Two swinging blades of an 800 mm rotary mower need an arm that hangs under the drive clutch and turns at 2,250 rpm. The clutch's flange offers a 40 mm pilot and two M10 threads, 31 mm either side of the centre; each blade pivots on a bush with an 18 mm pressed spigot, 7.5 mm long, 280 mm from the centre, and pulls outward with 7.4 kN. The clutch can pass 80 N m when a blade strikes a stone, wet grass wraps round everything, and 300 arms are made a year.

A flat bar balances itself if both halves are alike, and the laser makes them so. The carrier is 8 mm S235 plate, powder-coated, with no folds to throw it out of true. The thickness covers the 7.5 mm spigot and leaves 0.5 mm, so that a washer above clamps the plate and not the bush.

The outline tapers from about 90 mm wide at the hub to ends of 28 mm radius. The width at the hub makes up for the 40.3 mm pilot hole and the two 10.5 mm bolt holes. At the blade, the pull alone gives 7,400 / ((56 − 18) × 8) = 24 MPa. But the blade hangs under the arm, with its middle 7 mm below the plate's, so the pull also bends the plate: 7,400 × 7 / ((56 − 18) × 8² / 6) = 128 MPa. Together that is 152 MPa, against a yield of 235 MPa. Narrow ends also let the blades swing far back.

The pilot centres the arm. The two 18 mm holes are reamed in a jig, because the press fit and the balance depend on them.

CAD program (CadQuery, mm):

```python
"""Blade carrier."""

import math
import cadquery as cq


def sin(a):
    return math.sin(math.radians(a))


def cos(a):
    return math.cos(math.radians(a))


SIDES = (-1, 1)  # left, right
BLADE_PIVOT = 280
CARRIER_T = 8
BLADE_SPIGOT = 18
HUB_PILOT = 40
HUB_BOLTS = 31


def round_hull(circles):
    """The outline round circles (x, y, radius) that are listed anticlockwise."""
    normals = []
    for (x0, y0, r0), (x1, y1, r1) in zip(circles, circles[1:] + circles[:1]):
        normals.append(math.degrees(math.atan2(y1 - y0, x1 - x0) - math.acos((r0 - r1) / math.hypot(x1 - x0, y1 - y0))))
    outline = cq.Workplane("XY")
    for k, (x, y, r) in enumerate(circles):
        a, b = normals[k - 1], normals[k - 1] + (normals[k] - normals[k - 1]) % 360
        rim = [(x + r * cos(t), y + r * sin(t)) for t in (a, (a + b) / 2, b)]
        outline = outline.lineTo(*rim[0]) if k else outline.moveTo(*rim[0])
        outline = outline.threePointArc(rim[1], rim[2])
    return outline.close()


CARRIER_HOLES = [(s * x, d) for x, d in ((HUB_BOLTS, 10.5), (BLADE_PIVOT, BLADE_SPIGOT)) for s in SIDES]  # the outer two are reamed

carrier = (
    round_hull([(-BLADE_PIVOT, 0, 28), (0, -1, 44), (BLADE_PIVOT, 0, 28), (0, 1, 44)])
    .extrude(CARRIER_T)
    .faces(">Z")
    .workplane(origin=(0, 0, 0))
    .hole(HUB_PILOT + 0.3)
)
for x, d in CARRIER_HOLES:
    carrier = carrier.faces(">Z").workplane(origin=(0, 0, 0)).pushPoints([(x, 0)]).hole(d)

result = carrier
```
